Please design the outer hinge of a soft-walled clamshell case. It joins lid and base along one long wall and hides the ends of the zipper.

Measure from the middle plane between the halves and from the floor of the seam steps. The rims lie at ±4.5 mm. Each step is 2 mm deep and runs out to ±10.1 mm. The outer leg of the rim's binding is left off over 140 mm for the hinge. At both ends the closed zipper chain runs 25 mm in under the hinge, 6.5 mm wide, its top 4.8 mm above the step floor. Its tapes are folded to 2 mm thick, reach out to ±9.2 mm and must be caught in the hinge's seams.

The lid swings back 180 degrees and must then clear a handle standing 13 mm off the base's wall. Someone may lift the full case by its open lid: 20 N. We need 50,000 a year.

A hinge that bends anywhere along its width suits two soft walls, so this is woven webbing, 1 mm thick and 35 mm wide from stock. It is cut hot to 140 mm, which seals the ends.

Both edges are turned under. Each hem is 4.1 mm wide and lies on the step floor, where it is sewn. The fold has a 1 mm inner radius, so the 2 mm tape fold just fits between the layers and the same seam catches it.

From the folds the webbing rises over the chain in an arch of 14 mm inner radius. Its inside is 5.2 mm above the step floor in the middle, 0.4 mm clear of the coil.

Between the two hems there are 26.6 mm of webbing. That is enough for the walls to stand 16 mm apart with the lid laid back, 20 mm between step floors, and so to pass the 13 mm handle. The 20 N load is slight over 140 mm of seam.

CAD program (CadQuery, mm):

```python
"""Hinge webbing. Arched over the zipper's tails; one hem is sewn to each shell, with the tails' hems on it."""

from math import cos, radians, sin
import cadquery as cq

HINGE, WEBBING, WEB_ARCH, WEB_LEAN, WEB_SLOPE, WEB_HEM = 140, 1, 14, 21, 3.8, 4.1
WEB_FOLD = (WEB_ARCH - WEBBING) * sin(radians(WEB_LEAN)) + WEB_SLOPE * cos(radians(WEB_LEAN))

fold = (WEB_FOLD, 2 * WEBBING)  # centre of the fold
arch = (  # centre of the arch
    0,
    2 * WEBBING + WEB_SLOPE * sin(radians(WEB_LEAN)) - (WEB_ARCH - WEBBING) * cos(radians(WEB_LEAN)),
)


def on_arc(centre, radius, lean):
    """The point of an arc that leans this many degrees from upright."""
    return centre[0] + radius * sin(radians(lean)), centre[1] + radius * cos(radians(lean))


half = (
    cq.Workplane("YZ")
    .moveTo(*on_arc(arch, WEB_ARCH + WEBBING, 0))
    .threePointArc(
        on_arc(arch, WEB_ARCH + WEBBING, WEB_LEAN / 2),
        on_arc(arch, WEB_ARCH + WEBBING, WEB_LEAN),
    )
    .lineTo(*on_arc(fold, 2 * WEBBING, WEB_LEAN))
    .threePointArc(on_arc(fold, 2 * WEBBING, 90), (WEB_FOLD, 0))
    .lineTo(WEB_FOLD - WEB_HEM, 0)
    .lineTo(WEB_FOLD - WEB_HEM, WEBBING)
    .lineTo(WEB_FOLD, WEBBING)
    .threePointArc(on_arc(fold, WEBBING, 90), on_arc(fold, WEBBING, WEB_LEAN))
    .lineTo(*on_arc(arch, WEB_ARCH, WEB_LEAN))
    .threePointArc(on_arc(arch, WEB_ARCH, WEB_LEAN / 2), on_arc(arch, WEB_ARCH, 0))
    .close()
    .extrude(HINGE / 2, both=True)
)
hinge = half.mirror("XZ", union=True)

result = hinge
```
